Standing on an 8 mm plywood lid, this bracket carries a swinging cover, the servo that drives it, and a lever. Positions are from the foot of the cover's axis, y to the rear. The cover's axis is 62 mm up; its arms are 58.5 mm apart inside. On the left an M6 bolt fixed in the cover turns in the bracket; on the right sits a standard 40 x 20 mm servo, its output on the axis, its ears' rear faces at x = 16.5, stalling at 1.9 N m. The cover must be stopped 2° above level by its left lower edge, about 30 mm below the axis. The lever, 12 mm wide, swings on an M5x30 bolt at y = -5, 40 mm up. A cradle turning about y = -68 sweeps a radius of 55 mm between 6 and 27 mm up. The servo's lead runs down the right side. Ten a year.

One PETG print holds both axes, so their distance does not depend on assembly. It is 57 mm wide, 0.75 mm clear of each cover arm, and prints on its rear face with supports under the front post. The pivot holes are drilled to 6.3 and 5.3 mm.

The left wall, 8 mm thick, rises round the M6 pivot. The right wall ends at 50 mm, so a driver reaches the servo's screws. The servo lies on a 5 mm shelf and is held by three screws in heat-set inserts. At stall its ears push with 1.9 / 0.0485 = 39 N.

Two 5 mm lugs under the shelf carry the lever with 0.4 mm on each side. Openings in both walls admit its bolt and a socket for the nut.

A post on the left foot has its top cut to the cover's edge at 2° and stops it there. The post stands 58 mm from the cradle's axis. The feet spread to 90 mm for six wood screws, and slots take two ties for the lead.

CAD program (build123d, mm):

```python
"""Hinge bracket."""

from build123d import *

WOOD_HEAD = 5
WOOD_CLEAR = 2.8
THICK_TAB = 6
M5_RUN = 5.3
M6_RUN = 6.3
M3_INSERT = (4, 6)
SLIP = 0.2
SERVO_LENGTH, SERVO_WIDTH, SERVO_NOSE = 40, 20, 10
SERVO_EAR_Z = 27.5
SERVO_HOLE_X, SERVO_HOLE_Y = (-14.25, 34.25), 5
SPLINE_TOP = 44
HORN_HEIGHT = 5.5
HORN_SOCKET = 3.5
HORN_Z = SPLINE_TOP - HORN_SOCKET
HORN_FACE = HORN_Z + HORN_HEIGHT
SERVO_SCREWS = ((0, -1), (1, -1), (1, 1))
SERVO_POST, SERVO_POST_WIDTH = 9, 8
COVER_Y = 68
COVER_Z = 62
COVER_STOP = 2
COVER_WIDTH, COVER_TOP, COVER_SKIRT, COVER_END_SKIRT = 70, 14, -30.5, -20
COVER_FRONT = 101
COVER_BACK = -16
COVER_OUTLINE = ((COVER_FRONT, COVER_TOP), (-10, COVER_TOP), (COVER_BACK, 8), (COVER_BACK, -10), (-5, -19), (18, COVER_SKIRT), (84, COVER_SKIRT), (91, COVER_END_SKIRT), (COVER_FRONT, COVER_END_SKIRT))
BRACKET_WIDTH, BRACKET_FRONT, BRACKET_REAR, BRACKET_TOP = 57, -11, 42, 50
BRACKET_WALLS, BRACKET_FOOT_WIDTH, BRACKET_FOOT_FRONT = (8, 6.5), 90, -17
BRACKET_SCREW_X, BRACKET_SCREW_Y = 38, (-10, 12, 34)
SHELF, LUG_THICK, STOP_POST = 5, 5, (5.5, 8, 35)
TIE_Z = (16, 32)
TIE_THICK = 1
TIE_Y = -4
LEVER_Y, LEVER_Z, LEVER_WIDTH, LEVER_HUB, LEVER_PLAY = 63, 40, 12, 13, 0.4
HIGH = (Align.CENTER, Align.CENTER, Align.MAX)
SIDES = (-1, 1)
COVER_SIDE = Plane((0, 0, 0), x_dir=(0, -1, 0), z_dir=(-1, 0, 0))


def span(x, y, z, mode=Mode.ADD):
    """A block between the given limits."""
    with Locations((min(x), min(y), min(z))):
        Box(abs(x[1] - x[0]), abs(y[1] - y[0]), abs(z[1] - z[0]), align=Align.MIN, mode=mode)


def drill(places, d, depth):
    """Holes that go in along -z of each place."""
    with Locations(*places):
        Cylinder(d / 2, depth, align=HIGH, mode=Mode.SUBTRACT)


def countersink(places, depth):
    """Seats for 2.5 mm countersunk wood screws."""
    with Locations(*places):
        CounterSinkHole(WOOD_CLEAR / 2, WOOD_HEAD / 2 + 0.1, depth, counter_sink_angle=90)


TO_RIGHT = Rot(0, 90, 0)
BRACKET_EAR_X = COVER_WIDTH / 2 - HORN_FACE + SERVO_EAR_Z
BRACKET_INSERTS = [(BRACKET_EAR_X, SERVO_HOLE_X[end], COVER_Z + side * SERVO_HOLE_Y) for end, side in SERVO_SCREWS]

half, fork = BRACKET_WIDTH / 2, LEVER_WIDTH / 2 + LEVER_PLAY
left, right = -half + BRACKET_WALLS[0], half - BRACKET_WALLS[1]
pivot, bed = LEVER_Y - COVER_Y, COVER_Z - SERVO_WIDTH / 2 - SLIP
nose, tail = -SERVO_NOSE - SLIP, SERVO_LENGTH - SERVO_NOSE + SLIP
with BuildPart() as bracket:
    # feet
    for x in ((-BRACKET_FOOT_WIDTH / 2, left), (right, BRACKET_FOOT_WIDTH / 2)):
        span(x, (BRACKET_FOOT_FRONT, BRACKET_REAR), (0, THICK_TAB))
    fillet(bracket.edges().filter_by(Axis.Z).group_by(Axis.Y)[0], 3)
    # post on the left foot, whose top stops the cover's edge
    with BuildSketch():
        wide, deep = STOP_POST[:2]
        Polygon((left, BRACKET_FOOT_FRONT + deep + wide), (-half, BRACKET_FOOT_FRONT + deep + wide), (-half - wide, BRACKET_FOOT_FRONT + deep), (-half - wide, BRACKET_FOOT_FRONT), (-half, BRACKET_FOOT_FRONT), (-half, BRACKET_FRONT), (left, BRACKET_FRONT), align=None)
    extrude(amount=STOP_POST[2])
    with BuildSketch(Plane(Pos(-half, 0, COVER_Z) * Rot(-COVER_STOP, 0, 0) * COVER_SIDE.location)):
        Polygon(*COVER_OUTLINE, align=None)
    extrude(amount=wide, mode=Mode.SUBTRACT)
    # right wall, low so that the servo's screws can be reached
    span((right, half), (BRACKET_FRONT, BRACKET_REAR), (0, BRACKET_TOP))
    # left wall, with the cover's pivot
    with BuildSketch(Plane.YZ.offset(-half)):
        Polygon((BRACKET_FRONT, 0), (BRACKET_REAR, 0), (BRACKET_REAR, bed), (7, COVER_Z + 8.5), (BRACKET_FRONT, COVER_Z), align=None)
        with Locations((0, COVER_Z)):
            Circle(-BRACKET_FRONT)
    extrude(amount=BRACKET_WALLS[0])
    # shelf under the servo
    span((left, right), (pivot + LEVER_HUB, BRACKET_REAR), (bed - SHELF, bed))
    # lugs of the lever
    for x in (fork, -fork - LUG_THICK):
        with BuildSketch(Plane.YZ.offset(x)):
            Polygon((pivot, LEVER_Z - LEVER_HUB / 2), (pivot + 8, LEVER_Z - LEVER_HUB / 2), (tail, bed - SHELF), (tail, bed), (pivot, bed), (pivot - LEVER_HUB / 2, bed), (pivot - LEVER_HUB / 2, LEVER_Z), align=None)
            with Locations((pivot, LEVER_Z)):
                Circle(LEVER_HUB / 2)
        extrude(amount=LUG_THICK)
    # posts for the servo's ears
    span((fork, BRACKET_EAR_X), (tail, BRACKET_REAR), (bed, COVER_Z + SERVO_WIDTH / 2))
    span((fork, BRACKET_EAR_X), (nose - SERVO_POST_WIDTH, nose), (bed - 3.5, COVER_Z - 0.5))
    span((fork, BRACKET_EAR_X), (nose, pivot + LEVER_HUB), (bed - 3.5, bed))
    drill([Pos(at) * TO_RIGHT for at in BRACKET_INSERTS], M3_INSERT[0], SERVO_POST)
    drill([Pos(left, 0, COVER_Z) * TO_RIGHT], M6_RUN, BRACKET_WALLS[0])
    drill([Pos(fork + LUG_THICK, pivot, LEVER_Z) * TO_RIGHT], M5_RUN, 2 * (fork + LUG_THICK))
    # ways in for the lever's bolt and for a socket on its nut
    with BuildSketch(Plane.YZ.offset(right)):
        with Locations((pivot - 5, LEVER_Z)):
            SlotCenterToCenter(10, 9.5)
    extrude(amount=BRACKET_WALLS[1], mode=Mode.SUBTRACT)
    with BuildSketch(Plane.YZ.offset(left)):
        with Locations((pivot - 5, LEVER_Z)):
            SlotCenterToCenter(10, 14)
    extrude(amount=-BRACKET_WALLS[0], mode=Mode.SUBTRACT)
    drill([Pos(-half, pivot, LEVER_Z) * TO_RIGHT], 14, wide)
    # slots for the ties of the servo's lead
    for z in TIE_Z:
        span((right, half), (TIE_Y - TIE_THICK, TIE_Y + 1), (z - 1.6, z + 1.6), Mode.SUBTRACT)
    countersink([(i * BRACKET_SCREW_X, y, THICK_TAB) for i in SIDES for y in BRACKET_SCREW_Y], THICK_TAB)

result = bracket.part
```
